A small one: the distance piece between a rod end and the lever it drives, on each side of a rover's suspension. An M8 bolt runs through the rod end's ball, your part and the lever, and clamps all three.

From the ball's centre, the lever's face is 18 mm away along the bolt. The ball is 12 mm wide, 15.88 mm in diameter and has an 8 mm bore. The eye around it is 22 mm across and 9 mm wide, and must be free to tilt by 4° either way. The link's force is up to 200 N, square to the bolt, and changes direction constantly. It sits in the open above the wheels, in rain and grit. We need 80 a year.

Half the ball's width is 6 mm, so the gap to the lever is 18 − 6 = 12 mm, and that is the length.

The outside diameter is the real choice. The ball's flat end is √(15.88² − 12²) = 10.4 mm across, so 12 mm covers it fully. It also keeps the spacer well inside the 22 mm eye, which can then tilt further than the 4° asked before it touches.

The bore is 8.2 mm, a close slide on the bolt, so the spacer stays centred on the ball's narrow face. I turn it from 303 stainless bar: it machines easily, needs no coating in the rain, and the whole clamping force of the bolt passes through this thin ring. After parting off it is faced to length, since both ends must be square for the clamp to hold. Edges are broken by 0.3 mm.

The model, in build123d:

```python
"""Crank spacer. z = 0 is the end on the ball's flat, 6 mm from the ball's centre; z points along the bolt to the lever."""

from build123d import *

LINK_X = 285
LEG_X = 311
CRANK_TIP_T = 16
BALL_W = 12
SPACER_D, SPACER_BORE, SPACER_EDGE = 12, 8.2, 0.3
CRANK_SPACER = LEG_X - CRANK_TIP_T / 2 - LINK_X - BALL_W / 2
ON_FLOOR = (Align.CENTER, Align.CENTER, Align.MIN)
bore = SPACER_BORE
outside = SPACER_D
length = CRANK_SPACER
edge = SPACER_EDGE

with BuildPart() as piece:
    Cylinder(outside / 2, length, align=ON_FLOOR)
    Cylinder(bore / 2, length, align=ON_FLOOR, mode=Mode.SUBTRACT)
    if edge:
        chamfer(piece.edges().filter_by(GeomType.CIRCLE), edge)

result = piece.part
```
